Above the door of a cooled laboratory incubator, a header houses the controls and continues the door's face, which is 650 mm wide, lies at y -50 and has upright edges of 15 mm radius. With x from the middle, y from the cabinet's front sheet and z from the ground, M4 screws reach it from inside the cabinet at x ±311, z 1,262 and 1,298, the lid's top is at z 1,320, and a control bezel snaps into a 284 x 54 mm opening centred at x 70, z 1,259, in sheet up to 1.5 mm thick. The upper hinge lies under it: its leaf ends at z 1,204.9, a rivet head 11 mm across at x 313, y -30 rises to z 1,206.4, and its leg stands against the cabinet at x 265 to 323 up to z 1,225.5, with screw heads out to y -6.2; 1,000 a year, wiped with ethanol.

The header should look like part of the door and show no screws. It is a pan of 1.21 mm DC01, laser cut, folded and powder coated, 650 mm wide, 50 mm deep and 114 mm high. The 15 mm edges are bumped round a radius punch, and small ears close the corners.

Rims 22 mm wide turn in at the back and take M4 clinch nuts in 5.4 mm holes, so the screws come from inside. The sheet is thick enough for the nuts' 0.9 mm shanks and thin enough for the bezel's snaps. The upper and lower flanges are 605 mm long, so that their punch passes between the rims.

The lower face at z 1,206 clears the hinge's leaf by 1.1 mm, but the rivet head stands higher, so a 14 mm hole goes over it. A notch 9 mm deep clears the hinge's screw heads by 2.8 mm, and the rim is cut away 24 mm high for its leg.

CAD program (OpenSCAD, mm):

```openscad
// Header. y = 0 is its face, 50 mm in front of the cabinet's front sheet; z = 0 is its mid-height, 1,263 mm from the ground.

$fn = 96;

T_STIFF = 1.21;
W = 650;
H = 1320;
FLANGE = 22;
SCREW_X = W / 2 - 14;
DOOR_Y = -50;
EDGE_R = 15;
PIVOT = [313, -30];
RIVET_HEAD = [11, 1.5];
DOOR_PIVOT = [PIVOT[0], PIVOT[1] - DOOR_Y];
HINGE_W = 58;
HINGE_LEG = 24;
HEADER_Z = 1206;
HEADER_H = H - HEADER_Z;
HEADER_MID = (H + HEADER_Z) / 2;
HEADER_SCREWS = [for (s = [-1, 1], z = [1262, 1298]) [s * SCREW_X, z]];
PANEL_AT = [70, 1259];
PANEL_CUT = [284, 54];

depth = -DOOR_Y;
eps = 0.01;

// Rectangle from x = 0 to depth, centred on y, with its two corners at x = 0 rounded.
module trough(width, depth, r) {
    hull() {
        for (s = [-1, 1])
            translate([r, s * (width / 2 - r)]) circle(r);
        translate([r, -width / 2]) square([depth - r, width]);
    }
}

// Plan of the pan, with round upright edges in front and tight bends at the back.
module pan_outline(depth, t, inset = 0) {
    hull()
        for (s = [-1, 1]) {
            translate([s * (W / 2 - EDGE_R), EDGE_R]) circle(EDGE_R - inset);
            translate([s * (W / 2 - 2 * t), depth - 2 * t]) circle(2 * t - inset);
        }
}

// The pan of the header: its face on y = 0, round upright edges, and side rims turned in at the back.
module fascia(height, depth, t, side_rim) {
    linear_extrude(height - 4 * t, center = true)
        difference() {
            pan_outline(depth, t);
            pan_outline(depth, t, t);
            translate([side_rim - W / 2, depth - 2 * t])
                square([W - 2 * side_rim, 3 * t]);
        }

    // its punch passes between the side rims
    rotate([90, 0, 90])
        linear_extrude(W - 2 * side_rim - 1, center = true)
            difference() {
                trough(height, depth, 2 * t);
                translate([t, 0]) trough(height - 2 * t, depth, t);
            }

    // ears close the round corners
    for (z = [-height / 2, height / 2 - t])
        translate([0, 0, z])
            linear_extrude(t)
                intersection() {
                    rotate(90) trough(W, 2 * depth, EDGE_R);
                    translate([-W / 2, 2 * t]) square([W, depth - 4 * t]);
                }
}

difference() {
    fascia(HEADER_H, depth, T_STIFF, FLANGE);

    translate([PANEL_AT[0], 0, PANEL_AT[1] - HEADER_MID])
        cube([PANEL_CUT[0], 4 * T_STIFF, PANEL_CUT[1]], center = true);

    // room for the upper hinge
    translate([W / 2, depth, -HEADER_H / 2]) {
        cube([2 * HINGE_W + 10, 18, 4 * T_STIFF], center = true);
        cube([2 * HINGE_W, 4 * T_STIFF, 2 * HINGE_LEG], center = true);
    }

    translate([DOOR_PIVOT[0], DOOR_PIVOT[1], -HEADER_H / 2 - eps])
        cylinder(h = T_STIFF + 2 * eps, r = RIVET_HEAD[0] / 2 + 1.5);

    // M4 clinch nuts
    for (p = HEADER_SCREWS)
        translate([p[0], depth + eps, p[1] - HEADER_MID])
            rotate([90, 0, 0])
                cylinder(h = T_STIFF + 2 * eps, r = 5.4 / 2);
}
```
